We need the lower half of a model car's axle housing, 120 a year. Datum: the ground under the axle's middle; y points to the car's centre, z up.

- A cover closes it at the axle, z 33, with screws at x ±12, y 31 and at x 0, y -23.2.
- Differential: 26 mm case, 15 × 4 mm bearings from x ±13, 41 mm crown gear at x 4 to 10.6.
- Input shaft on y: 17.3 mm pinion to y 21.6, 11 × 4 mm bearings from y 21.8 and 34, flanges 12.6 × 0.8 mm on facing sides.
- Wishbones 23.4 mm long, centred on y 0, on 3 × 45 mm pins at x ±18, z 11.5. One may pull outward with 60 N.
- Floor: top z 12, from y 29, or 21.5 at the shortest wheelbase, screws at x ±11, y 41 and 56.
- Steering posts stand at x ±20, y 51, z 18.
- Bumper: back at y -27.5, screws at x ±10, y -34.5.
- Body mount: side screws at x ±22, y -24.9, z 29.

Nothing may hang below z 8.

The gears must go in as one assembled set, so the housing splits on the axle's line and every bearing lies in an open half-seat. Filament-printed PETG suits this: the seats face up on the bed, and supports carry the tail and the wishbone pockets.

The crown needs a room of 21.3 mm radius, which leaves 33 - 21.3 - 8 = 3.7 mm of wall below it. Grooves hold the input bearings' flanges, and the first one takes the pinion's thrust. That seat is reamed with the cover screwed on, so both halves make one round bore.

Each hinge pin is held on both sides of its wishbone. Its 3.05 mm hole is blind at the back, and the bumper closes the mouth, so the pin needs no clip. A 12 mm wide key on top locates the cover.

The 6 mm tail lies on the floor and takes its four screws. The deeper sill stops at y 21, 0.5 mm short of the floor at the shortest wheelbase.

CAD program (FreeCAD, mm):

```python
"""Bulkhead."""

import math

import FreeCAD as App
import Part
from FreeCAD import Vector

TYRE_D = 66
AXLE_Z = TYRE_D / 2
BELLY = 8  # ground clearance
PLAY = 0.3  # between printed faces that move on each other
END_PLAY = 0.2
FIT = 0.05  # between a pin or journal and its reamed hole
PILOT = 2.4  # for 3 mm thread-forming screws
CLEAR = 3.3  # for 3 mm screws
SUNK_HEAD = 5.8
ISO_SUNK_HEAD = 6.9
SMALL_SCREW = (2.2, 1.7, 2.4)  # tapping screw, its pilot and its clearance hole
PIVOT = 3  # hinge pins
PIVOT_BORE = PIVOT + FIT  # reamed
SHIM_T = 0.2  # 0.1 or 0.3 where the print asks for it
MR115 = (5, 11, 4, 6.9)
B6700 = (10, 15, 4, 11.5)
MF115_FLANGE = (12.6, 0.8)  # the MR115 with a flange: diameter, width
LOWER_Z = 11.5
LOWER_IN = 18
LOWER_HALF = 11.7
EYE_R = 3.5
DIFF_BEARING_AT = 13
BEVEL_SOCKET = (17, 21.6)  # its floor, and the pinion's back
NOSE_END = 38
INPUT_BEARINGS = (BEVEL_SOCKET[1] + SHIM_T, NOSE_END - MR115[2])
INPUT_COLLAR = (INPUT_BEARINGS[0] + MR115[2], INPUT_BEARINGS[1])
FACE_Y = -27.5
BACK_Y = 23.5
HOUSING_HALF = 20
FACE_HALF = 22
COVER_SCREW_Y = -23.2
COVER_NUT_Z = 30.5
NOSE_SCREWS = [(x, 31) for x in (-12, 12)]
NOSE_HALF = 16
TENON = (6, -19, 37)  # half width, back and top of the key that locates the cover
SILL_END = 21
CHEEK_END = -17
NUT_POCKET = (5.7, 2.8)  # across flats, height
GEAR_ROOM_X = (-12, 3.4, 11.4)  # the differential's side away from the crown, where the crown begins, the crown's back
CASE_ROOM_R = 14.5
CROWN_ROOM_R = 21.3
TOE = (15.5, -40, 3)  # half width, end, thickness
BUMPER_SCREWS = [(x, -34.5) for x in (-10, 10)]
HINGE_PIN_L = 45
HINGE_PIN_MOUTH = 6  # drilled clear, ahead of the reamed length
LEG_SCREW = (-24.9, 29)
FLOOR_T = 4
FLOOR_TOP = BELLY + FLOOR_T
TAIL = (25.5, 61, 6)  # half width, end, thickness
TAIL_TOP = FLOOR_TOP + TAIL[2]
TAIL_SCREWS = [(x, y) for x in (-11, 11) for y in (41, 56)]
CRANK = (20, 51)
X, Y, Z = Vector(1, 0, 0), Vector(0, 1, 0), Vector(0, 0, 1)
SIDES = (1, -1)


def block(xs, ys, zs):
    """A box between two values on each axis."""
    return Part.makeBox(xs[1] - xs[0], ys[1] - ys[0], zs[1] - zs[0], Vector(xs[0], ys[0], zs[0]))


def boss(start, way, d, length):
    """A cylinder from a point along a direction."""
    return Part.makeCylinder(d / 2, length, Vector(*start), way)


def hole(start, way, d, depth, mouth=0):
    """The cutters of a hole, with a 90 degree countersink or lead-in that is `mouth` across."""
    cutters = [boss(start, way, d, depth)]
    if mouth:
        cutters.append(Part.makeCone(mouth / 2, d / 2, (mouth - d) / 2, Vector(*start), way))
    return cutters


def outline(points):
    """A polygon through 3D points."""
    corners = [Vector(*p) for p in points]
    return Part.Face(Part.makePolygon(corners + corners[:1]))


def stepped(start, way, steps):
    """The cutters of a stepped bore: (diameter, from, to) along a direction."""
    return [boss(Vector(*start) + way * a, way, d, b - a) for d, a, b in steps]


def hexagon(centre, flats, turn=0):
    x, y, z = centre
    r = flats / 2 / math.cos(math.radians(30))
    angles = [math.radians(turn + 60 * i) for i in range(6)]
    return outline([(x + r * math.cos(a), y + r * math.sin(a), z) for a in angles])


def mirrored(points):
    """A whole outline from its half on +x."""
    return [*points, *[(-x, y) for x, y in reversed(points) if x]]


def gear_room():
    """The room for crown, differential, bevel pinion and their four bearings, split between bulkhead and cover."""
    centre, seat_end, (lid, teeth, back) = (0, 0, AXLE_Z), DIFF_BEARING_AT + B6700[2] + END_PLAY / 2, GEAR_ROOM_X
    profile = [(lid, 0), (lid, CASE_ROOM_R), (teeth, CASE_ROOM_R), (teeth, 17), (teeth + 2, CROWN_ROOM_R), (back, CROWN_ROOM_R), (back, 0)]
    room = [outline([(x, y, AXLE_Z) for x, y in profile]).revolve(Vector(*centre), X, 360)]
    for s in SIDES:
        for d, a, b in ((B6700[1] + 1.5, 11, DIFF_BEARING_AT - 0.3), (B6700[1], 11, seat_end), (13, seat_end, FACE_HALF + 1)):
            room.append(boss((s * a, 0, AXLE_Z), X * s, d, b - a))
    room.append(boss((0, 8, AXLE_Z), Y, 19, 13.5))
    room.append(boss(centre, Y, MR115[1], NOSE_END + 1))  # reamed through with the cover screwed on
    flange, wide = MF115_FLANGE
    for y, behind in ((INPUT_COLLAR[0] - wide, 0), (INPUT_COLLAR[1], END_PLAY)):  # grooves for the bearings' flanges; the first takes the pinion's thrust
        room.append(boss((0, y - END_PLAY, AXLE_Z), Y, flange + END_PLAY, END_PLAY + wide + behind))
    return room


notch, pocket = LOWER_HALF + PLAY, COVER_NUT_Z - PLAY
tail = mirrored([(HOUSING_HALF, 17), (HOUSING_HALF, 38), (TAIL[0], 46), (TAIL[0], 56), (15, TAIL[1])])
bulkhead = block((-HOUSING_HALF, HOUSING_HALF), (FACE_Y, BACK_Y), (FLOOR_TOP, AXLE_Z)).multiFuse([
    block((-FACE_HALF, FACE_HALF), (FACE_Y, SILL_END), (BELLY, TAIL_TOP)),
    block((-FACE_HALF, FACE_HALF), (FACE_Y, CHEEK_END), (BELLY, AXLE_Z)),
    block((-TENON[0], TENON[0]), (FACE_Y, TENON[1]), (AXLE_Z, TENON[2])),
    block((-TOE[0], TOE[0]), (TOE[1], FACE_Y), (BELLY, BELLY + TOE[2])),
    block((-NOSE_HALF, NOSE_HALF), (BACK_Y, NOSE_END), (FLOOR_TOP, AXLE_Z)),
    outline([(x, y, FLOOR_TOP) for x, y in tail]).extrude(Z * TAIL[2]),
]).removeSplitter()

cutters = gear_room()
for s in SIDES:
    inner = LOWER_IN - EYE_R - 0.5
    wishbone = [(s * inner, BELLY), (s * inner, 15.6), (s * 23, 24.6), (s * 23, BELLY)]
    cutters.append(outline([(x, -notch, z) for x, z in wishbone]).extrude(Y * (2 * notch)))  # room for the wishbone
    cutters += stepped((s * LOWER_IN, FACE_Y, LOWER_Z), Y, [(CLEAR, 0, HINGE_PIN_MOUTH), (PIVOT_BORE, 0, HINGE_PIN_L + 2 * END_PLAY)])
    cutters += hole((s * FACE_HALF, *LEG_SCREW), X * -s, SMALL_SCREW[1], 11)
    cutters += hole((s * CRANK[0], CRANK[1], FLOOR_TOP), Z, CLEAR, TAIL[2], ISO_SUNK_HEAD)
for x, y in TAIL_SCREWS:
    cutters += hole((x, y, FLOOR_TOP), Z, PILOT, TAIL[2])
for x, y in NOSE_SCREWS:
    cutters += hole((x, y, AXLE_Z), Z * -1, PILOT, 9)
for x, y in BUMPER_SCREWS:
    cutters += hole((x, y, BELLY), Z, CLEAR, TOE[2], SUNK_HEAD)
cutters += hole((0, COVER_SCREW_Y, TENON[2]), Z * -1, CLEAR, 10)
cutters.append(hexagon((0, COVER_SCREW_Y, pocket), NUT_POCKET[0], 90).extrude(Z * NUT_POCKET[1]))  # the nut slides in through the window
cutters.append(block((-NUT_POCKET[0] / 2, NUT_POCKET[0] / 2), (FACE_Y, COVER_SCREW_Y), (pocket, pocket + NUT_POCKET[1])))

for cutter in cutters:
    bulkhead = bulkhead.cut(cutter)

result = bulkhead.removeSplitter()
Part.show(result)
```
